- Closes the gearbox that turns a floor robot's brush roller, and supports the outer ends of two shafts.
- Datum: the roller axis, at the back of the gear case. x runs from there toward the motor; levels run out toward the cover.
- The case's open edge lies at level 12. Its outline joins a circle of radius 16.3 at x = 0 to one of radius 17.5 at x = 36.
- Four posts with 1.7 mm pilot holes stand at (9, ±18) and (49, ±14).
- At x = 0 the roller gear's 4 mm journal ends at level 13.9. It turns at 1,200 rpm and loads the cover with about 16 N at a jam.
- At x = 20.8 a fixed 2 mm pin, ISO 2338 2 × 14, stands in a blind hole of the case from level 0.8 and ends at level 14.8, with about 18 N.
- Both gears' faces lie at level 11.5. At their other ends the case leaves them 0.2 mm.
- A fixed wall stands at level 17.2.
- Hair and dust outside, grease inside. 100,000 a year.

Dust outside and grease inside call for a plate without through holes at the shafts. The plate is 1.8 mm thick and follows the case's edge, and both shaft seats are blind. Small round bosses on the outside give them depth; the taller ends at level 15.9, 1.3 mm short of the wall.

The journal's hole is 4.2 mm, a running fit. The pin's is 2.05 mm, close enough to hold it without a press. At a jam the pin bears on about 3.1 × 2 mm: 18/6.2 = 3 MPa. Glass-filled PA6 takes that easily and keeps the shaft distance stiff.

The pin's seat ends at level 14.9, which leaves 14.1 mm between the blind ends. A standard 14 mm pin may be 14.5 mm long, and would then hold the cover 0.4 mm off the case and let dust in. A seat 0.5 mm deeper would take that pin, but a standard one may also be 13.5 mm long. It could then slide 14.6 - 13.5 = 1.1 mm, and the case holds it over only 1.5 mm. So the gearbox's designer is asked to order the pins at 13.7 to 14.0 mm, and the seat is drawn for the longest of them, with 0.1 mm to spare. The shortest slides 0.4 mm at most, which leaves 1.1 mm of it in the case.

On the inside, two pads stand 0.3 mm proud and end 0.2 mm from the gears, so the gears rub on a small ring instead of the whole plate. With the 0.2 mm at the case, each gear has 0.4 mm of end play.

Four 2.2 mm screws hold it. Every feature points along the shafts, so a two-plate injection mould suffices.

CAD program (build123d, mm):

```python
"""Roller gear cover."""

from math import acos, atan2, cos, degrees, hypot, radians, sin, tan
from build123d import *

DRAFT = 1
PLAY = 0.2
SMALL_BOSS = 4.6
SMALL_CLEAR = 2.5


def polar(radius, angle, centre=(0, 0)):
    return centre[0] + radius * cos(radians(angle)), centre[1] + radius * sin(radians(angle))


GEAR_PIN = 2
PIN_FOOT = 0.8  # the blind end in the case
PIN_LONGEST = 14  # the idler pins must be ordered at 13.7 to 14.0; the standard allows 13.5 to 14.5
ROLLER_STAGES = [(0.7, 12, 40), (0.8, 19, 33)]
IDLER_X, ROLLER_MOTOR_X = (sum(m * (a + b) / 2 for m, a, b in ROLLER_STAGES[k:]) for k in (1, 0))
BOX_DEPTH = 12
BOX_RADIUS = 17
BOX_LEVELS = [(2.5, 6.5), (7, 11.5)]
BOX_SCREWS = [(9, 18), (9, -18), (ROLLER_MOTOR_X + 10, 14), (ROLLER_MOTOR_X + 10, -14)]
ADD = Mode.ADD
CUT = Mode.SUBTRACT


def link(a, ra, b, rb):
    """Two circles and what lies between their tangents."""
    way, lean = degrees(atan2(b[1] - a[1], b[0] - a[0])), degrees(acos((ra - rb) / hypot(b[0] - a[0], b[1] - a[1])))
    with BuildSketch() as sketch:
        with BuildLine():
            ThreePointArc(polar(ra, way + lean, a), polar(ra, way + 180, a), polar(ra, way - lean, a))
            Line(polar(ra, way - lean, a), polar(rb, way - lean, b))
            ThreePointArc(polar(rb, way - lean, b), polar(rb, way, b), polar(rb, way + lean, b))
            Line(polar(rb, way + lean, b), polar(ra, way + lean, a))
        make_face()
    return sketch.sketch


def drawn(sketch, z0, z1, draft):
    """The solid that a sketch at z0 sweeps toward z1, narrowing by the draft."""
    with BuildPart() as solid:
        extrude(sketch, amount=abs(z1 - z0), taper=draft)
    return Pos(0, 0, z0) * (solid.part if z1 > z0 else solid.part.mirror(Plane.XY))


def prism(sketch, z0, z1, draft=DRAFT, mode=ADD, on=Plane.XY):
    add(on * drawn(sketch, z0, z1, draft), mode=mode)


def posts(spots, d, z0, z1, draft=DRAFT, mode=ADD, on=Plane.XY):
    """Round bosses or holes, d across at z0 and narrowing toward z1."""
    height, way = abs(z1 - z0), 1 if z1 > z0 else -1
    tip = d / 2 - height * tan(radians(draft))
    bases = [Plane((x, y, z0), z_dir=(0, 0, way), x_dir=(0.6, 0.8, 0)) for x, y in spots]
    add([on * (Solid.make_cone(d / 2, tip, height, p) if draft else Solid.make_cylinder(d / 2, height, p)) for p in bases], mode=mode)


def holes(spots, d, z0, z1, on=Plane.XY):
    posts(spots, d, z0, z1, 0, CUT, on)


O = [(0, 0)]


def box_plan(inset=0):
    return link((0, 0), BOX_RADIUS - 0.6 - inset, (ROLLER_MOTOR_X - 3, 0), BOX_RADIUS + 0.6 - inset)


top = BOX_DEPTH + 1.8
with BuildPart() as cover:
    prism(box_plan(0.15), BOX_DEPTH, top, 0)
    posts(BOX_SCREWS, SMALL_BOSS + 0.3, BOX_DEPTH, top, 0)
    posts([(IDLER_X, 0), (0, 0)], 9, BOX_DEPTH, BOX_LEVELS[1][1] + PLAY, 0)
    posts(O, 8, top, top + 1.5)
    posts([(IDLER_X, 0)], 8, top, top + 2.1)
    holes(O, 4 + PLAY, 0, top + 0.4)
    holes([(IDLER_X, 0)], GEAR_PIN + 0.05, 0, PIN_FOOT + PIN_LONGEST + 0.1)
    holes(BOX_SCREWS, SMALL_CLEAR, BOX_DEPTH, top)

result = cover.part
```
